A hydraulic ram inside a glazing robot's mast lifts two chain pulleys, and this part sits on the rod and carries them. The datum is the rod's shoulder, from which an M16 stud rises 16 mm. The chains run in planes 20.25 mm to either side of the rod's axis, over pulleys 75 mm across and 15 thick on a common 15 mm axle; each needs 0.25 mm of end play, and the chain reaches 40 mm from the axle's centre. The ram's barrel ends 6 mm below the shoulder. A warning beacon with a base 75 mm square and an M8 stud 12 mm long goes on top. At the relief valve's setting the ram pushes with 22.6 kN. Make 120 a year.

The push enters at the bottom and leaves through the axle, so a solid block in compression is the simplest answer. I saw it from S355 flat bar and drill and tap it.

The chain planes fix the width: 20.25 less half a pulley and the play is 12.5 mm a side, so 25 mm. The axle then bears with 22.6 kN / (25 × 15) = 60 MPa. A depth of 35 mm leaves 10 mm on either side of its hole.

The axle sits 44 mm up. The M16 hole with its drill point ends at 30 mm, 6 mm below the axle's bore, and the pulleys clear the barrel by 12.5 mm. The chain's top comes to 84 mm, so a 90 mm block holds the beacon's base 6 mm above it. The M8 thread on top is 14 mm deep.

CAD program (FreeCAD, mm):

```python
"""Ram head."""

import math
import FreeCAD as App
import Part
from FreeCAD import Vector

COARSE = {3: 0.5, 4: 0.7, 5: 0.8, 6: 1, 8: 1.25, 10: 1.5, 12: 1.75, 16: 2, 20: 2.5}
RAM_HEAD = (25, 35, 90)
PULLEY_AXLE = 15
PULLEY_UP = 44
RIGHT = Vector(1, 0, 0)
DOWN = Vector(0, 0, -1)


def tan(angle):
    return math.tan(math.radians(angle))


def tap_hole(d, depth, pitch=None):
    """A blind tapped hole below z = 0: the thread, three pitches of core hole, the drill's point."""
    pitch = pitch or COARSE[d]
    core, floor = round(d - pitch, 1) / 2, depth + 3 * pitch
    thread = Part.makeCylinder(d / 2, depth, Vector(0, 0, 0), DOWN)
    core_hole = Part.makeCylinder(core, floor - depth, Vector(0, 0, -depth), DOWN)
    point = Part.makeCone(core, 0, core / tan(59), Vector(0, 0, -floor), DOWN)
    return thread.multiFuse([core_hole, point])


length, width, height = RAM_HEAD
head = Part.makeBox(length, width, height, Vector(-length / 2, -width / 2, 0))

bottom_hole = tap_hole(16, 20)
bottom_hole.rotate(Vector(0, 0, 0), RIGHT, 180)
head = head.cut(bottom_hole)

top_hole = tap_hole(8, 14)
top_hole.translate(Vector(0, 0, height))
head = head.cut(top_hole)

axle_hole = Part.makeCylinder(PULLEY_AXLE / 2, 2 * length, Vector(-length, 0, PULLEY_UP), RIGHT)
head = head.cut(axle_hole)

result = head.removeSplitter()
Part.show(result)
```
